A prize flap hangs in a welded steel chute, and this is the rod it swings on. The flap weighs 0.15 kg, is 115 mm wide and has a curled top edge with a 4.6 mm bore. Players push it by hand all day.

Taking the middle of the chute as zero, the two walls have outer faces at ±60 mm. Each wall is 1.2 mm thick and has a 4.3 mm hole on the rod's axis. Both are powder coated.

When the rod is fitted, the chute is already welded into the cabinet. The outside of the left wall can be reached through a small hatch, and the inside of the chute through the prize opening; the outside of the right wall can't be reached. The rod must go in from the hatch, stay put, and come out again for repair. Indoor use; 1,200 a year.

With only one end within reach, everything that holds the rod has to be at that end. I take 4 mm bright bar, which fits the 4.3 mm holes as it comes, so the diameter needs no turning. It is cut to about 124 mm, and a lathe adds two 3.2 mm grooves near the left end.

An E-clip in each groove traps the left wall between them. The grooves leave 1.6 mm for a 1.2 mm wall, so there is room for paint and a little play. The far end has no fastening: it rests in the right wall's hole and sticks out 2 mm, so it can't drop out. That end is chamfered to find its way through the flap's curl and the second hole.

Free-cutting steel suits the narrow grooves, and zinc plating keeps rust away.

CAD program (CadQuery, mm):

```python
"""Flap rod. It goes in from the hatch; a clip on each side of the chute's left wall holds it, and its far end only rests in the right wall. z = 0 is the middle of the chute, and +z points to the left wall."""

import cadquery as cq

T = 1.2  # cabinet sheet
PIN_D = 4
CHUTE_W = 120
CLIPS = {3.2: (7, 0.6), 4: (9, 0.7)}  # DIN 6799: outside, thickness


def groove(d, z, w):
    """Ring that cuts an E-clip groove of bottom diameter d and width w, upwards from z."""
    return cq.Workplane("XY", origin=(0, 0, z)).circle(PIN_D).circle(d / 2).extrude(w)


FLAP_CLIPS = (CHUTE_W / 2 - T - 0.2, CHUTE_W / 2 + 0.2)

(inner, outer), end, w = FLAP_CLIPS, -CHUTE_W / 2 - 2, CLIPS[3.2][1] + 0.05

result = (
    cq.Workplane("XY", origin=(0, 0, end))
    .circle(PIN_D / 2)
    .extrude(outer + w + 1 - end)
    .edges("%CIRCLE")
    .chamfer(0.3)
    .cut(groove(3.2, outer, w))
    .cut(groove(3.2, inner - w, w))
)
```
